The dust box of a robot vacuum opens at the top for emptying and for changing its filter. Design the cover. Datum: centre of the box's rim, z up.

- Box: polypropylene, 129 × 136 mm outside, 12 mm corners, 1.4 mm wall. Under a step in both end walls, a ledge faces down at z = −7.9, its edge at x = ±64.4.
- A filter and a loose grid lie inside, top at z = −3.2, with a solid edge 3.4 mm wide. The cover must hold them down.
- Filtered air flows above the grid to a 26 mm port at x = 30.5, mouth at z = −3.2; keep this space open.
- The robot's lid has ribs that end at z = 1.45 and keep the cover down in use.
- Beside the ledges there is room to x = ±67.3 below the rim, 16 mm wide; above the rim, to ±75.
- Opened by thumb, hundreds of times.
- 100,000 a year.

Snaps that open hundreds of times suggest polypropylene, moulded with its hooks in one piece.

The plate is 1.4 mm thick, which leaves 0.05 mm under the lid's ribs. A lip 3.2 mm deep fits inside the box with 0.2 mm of play and presses on the grid's solid edge. Inside the lip nothing hangs down, so air reaches the port freely.

One hook, 10 mm wide, hangs at each end and catches 0.6 mm under the ledge. The box widens by 0.14 mm from there up to its rim, so the barb must bend 0.74 mm to pass. It bends over about 8.6 mm: the strain is 1.5 × 1.2 × 0.74/8.6² = 1.8 %, easy for this plastic, and the force about 6 N at the rim and 5 N at the ledge. The catching face slopes at 45°, so an upward pull opens it without a release.

Tabs 16 mm wide reach 4 mm past the box, for the thumbs. Windows in the plate above the barbs let the mould form them without slides.

CAD program (build123d, mm):

```python
"""Box cover."""

import math
from build123d import *

DRAFT = 1  # degrees
FINE_DRAFT = 0.6  # on the hooks' faces
SHUT_DRAFT = 3  # where the halves of a mould shut on each other
PLAY = 0.2
BOX = (129, 136, 12)
BOX_WALL = 1.4
BOX_RIM = 70
COVER_TAB = (137, 16, 2)
HOOK_W, HOOK_T, HOOK_GAP, HOOK_BARB, HOOK_LAND = 10, 1.2, 0.7, 0.6, 0.4  # the cover's catches hold 5 N each under the box's step
FILTER_Z = 63.5
FILTER_T = 1.5
GRID_T = 1.8


def slope(height, angle=DRAFT):
    return height * math.tan(math.radians(angle))


GRID_TOP = FILTER_Z + FILTER_T + GRID_T
HOOK_X, HOOK_Z = BOX[0] / 2 - slope(BOX_RIM - FILTER_Z + BOX_WALL), FILTER_Z - BOX_WALL - BOX_RIM  # the edge of the box's step, from its cover
HOOK_CREST = HOOK_Z - HOOK_BARB - 0.05


def rounded(size, at=(0, 0), grow=0):
    """Sketch of a rectangle (length, width, corner radius), offset outward by grow."""
    with BuildSketch() as outline:
        with Locations(at):
            RectangleRounded(size[0] + 2 * grow, size[1] + 2 * grow, max(size[2] + grow, 0.3))
    return outline.sketch


def oblong(length, width, at=(0, 0)):
    """Sketch of a rectangle with square corners."""
    with BuildSketch() as outline:
        with Locations(at):
            Rectangle(length, width)
    return outline.sketch


def polygon(points, plane=Plane.XY):
    """Sketch of a polygon; a third number rounds that corner."""
    with BuildSketch(plane) as outline:
        Polygon(*[point[:2] for point in points], align=None)
        for point in points:
            if any(point[2:]):
                fillet(outline.vertices().sort_by_distance((*point[:2], 0))[0], point[2])
    return outline.sketch


def drafted(outline, root, tip, draft=DRAFT, mode=Mode.ADD):
    """Extrudes a sketch from the height root, where it has its full size, to the height tip."""
    solid = extrude(outline, abs(tip - root), dir=(0, 0, 1), taper=draft, mode=Mode.PRIVATE)
    add((solid if tip > root else solid.mirror(Plane.XY)).moved(Pos(0, 0, root)), mode=mode)


def hook_windows(bottom, mode=Mode.SUBTRACT):
    """The windows in the cover over the barbs of its catches."""
    inner, outer = HOOK_X - HOOK_BARB - slope(BOX_WALL - HOOK_CREST + HOOK_LAND, SHUT_DRAFT), HOOK_X + HOOK_GAP + HOOK_T
    for side in (-1, 1):
        drafted(oblong(outer - inner, HOOK_W, (side * (inner + outer) / 2, 0)), BOX_WALL, bottom, SHUT_DRAFT, mode)


lip, face, tip = GRID_TOP - BOX_RIM, HOOK_X + HOOK_GAP, HOOK_X - HOOK_BARB
crest, lean = HOOK_CREST, slope(BOX_WALL - HOOK_Z, FINE_DRAFT)
hook = [(face + lean + 0.05, BOX_WALL), (face + 0.05, crest + face - tip), (tip, crest), (tip, crest - HOOK_LAND),
        (face + 0.1, crest - 2.4), (face + HOOK_T, crest - 2.4), (face + HOOK_T + 2 * lean, BOX_WALL)]
with BuildPart() as hooks:
    extrude(polygon(hook, Plane.XZ), HOOK_W, both=True)
    drafted(oblong(8, HOOK_W, (face, 0)), BOX_WALL, crest - 3, SHUT_DRAFT, Mode.INTERSECT)
    mirror(about=Plane.YZ)
with BuildPart() as cover:
    drafted(rounded(BOX, grow=-BOX_WALL - PLAY), 0, lip)  # locates it in the box and holds the grid down
    drafted(rounded(BOX, grow=-2 * BOX_WALL - PLAY), lip, 0, mode=Mode.SUBTRACT)
    for outline in (rounded(BOX), rounded(COVER_TAB)):
        drafted(outline, 0, BOX_WALL, 0)
    hook_windows(0)
    add(hooks.part)

result = cover.part
```
